A boat's float is a thin aluminium tube, 130 mm outside and 127 mm inside, too thin and too uneven to seal in. Give each end a true seat for its plug; that makes 120 a year.

Measure inward from the end face. The plug, of 6061 aluminium, enters 22 mm. It is 123.3 mm across for the first 10 mm, then tapers to 121.7 mm by 12.5 mm. Its 3 mm O-ring sits at 16 mm, in a groove with a floor 117.2 to 117.4 mm across. Two M4 threads in the plug, at 6 mm, lie 75° either side of the keel line and take countersunk screws from outside.

A battery drawer 121.4 mm across, its edges chamfered 3 mm, must slide through in both directions. Nothing may stand out beyond the hull's 130 mm. Knocks of 300 N can come from any side, in salt water. The bow's plug carries a nose that reaches 125 mm out from the end face.

A ring turned from thick 6061-T6 tube gives the O-ring a round, smooth bore that the hull cannot. Being of the plug's alloy, it keeps the same squeeze warm or cold.

The bore is 122 mm, which squeezes the 3 mm ring 20 to 23% and passes the drawer with 0.3 mm a side. Near the mouth it opens to 123.6 mm, so the O-ring goes past the screw holes without touching their edges. The inner end is ramped, so the drawer rides up it on the way out.

Outside, a 12 mm flange lies flush with the hull and is thick enough for the countersinks. The other 18 mm is bonded into the tube with a 0.2 mm epoxy gap. That is about 7,100 mm² of glue, so 300 N along the float means only 0.04 MPa. Sideways at the tip of the nose, 146 mm from the middle of the glue, it makes 44 N m and about 0.2 MPa, still far below the 10 MPa or so that epoxy bears. The collar is anodised.

The part in build123d (millimetres):

```python
"""Hull collar."""

import math
from build123d import *

FLOAT_D = 130
HULL_WALL = 1.5
FLOAT_R, BORE_R = FLOAT_D / 2, FLOAT_D / 2 - HULL_WALL
BOND_R = BORE_R - 0.2  # turned to suit each lot of tube, and bonded with epoxy
COLLAR_FLANGE, COLLAR_LENGTH, COLLAR_R = 12, 30, 61  # each end of a float has a turned bore to seal in
RELIEF_R, RELIEF_SPAN = 61.8, (10.5, 13)  # the O-ring passes the screw holes without touching
CAP_SCREW_IN = 6
CAP_SCREW_ANGLES = (-75, 75)
CAP_SINK_D = 9.4
CLEAR = {2: 2.4, 3: 3.4, 4: 4.5, 5: 5.5, 6: 6.5, 8: 8.5}


def half_section(points):
    """The (r, z) outline of a round piece; a third number is the radius of the arc that arrives there."""
    with BuildSketch(Plane.XZ) as section:
        with BuildLine():
            for a, b in zip(points, points[1:] + points[:1]):
                RadiusArc(a[:2], b[:2], b[2]) if len(b) > 2 else Line(a[:2], b[:2])
        make_face()
    return section.sketch


def off_keel(angle, station, radius):
    """A place on the hull, so many degrees from its keel line, with +Z outward."""
    out = Vector(math.sin(math.radians(angle)), -math.cos(math.radians(angle)), 0)
    return Location(Plane(out * radius + Vector(0, 0, station), x_dir=(0, 0, 1), z_dir=out))


def cap_screws(radius, station):
    return [off_keel(angle, station, radius) for angle in CAP_SCREW_ANGLES]


COLLAR_OUTSIDE = [(FLOAT_R - 0.3, 0), (FLOAT_R, 0.3), (FLOAT_R, COLLAR_FLANGE), (BOND_R, COLLAR_FLANGE), (BOND_R, COLLAR_LENGTH - 1), (BOND_R - 0.3, COLLAR_LENGTH)]
COLLAR_RAMP = [(BOND_R - 0.7, COLLAR_LENGTH), (COLLAR_R, COLLAR_LENGTH - 4)]  # the drawer rides up it on the way out
COLLAR_BORE = [(COLLAR_R, RELIEF_SPAN[1]), (RELIEF_R, RELIEF_SPAN[0]), (RELIEF_R, 1.5), (RELIEF_R + 0.6, 0)]

with BuildPart() as collar:
    revolve(half_section(COLLAR_OUTSIDE + COLLAR_RAMP + COLLAR_BORE), Axis.Z)
    with Locations(*cap_screws(FLOAT_R, CAP_SCREW_IN)):
        CounterSinkHole(CLEAR[4] / 2, CAP_SINK_D / 2, 5, 90)

result = collar.part
```
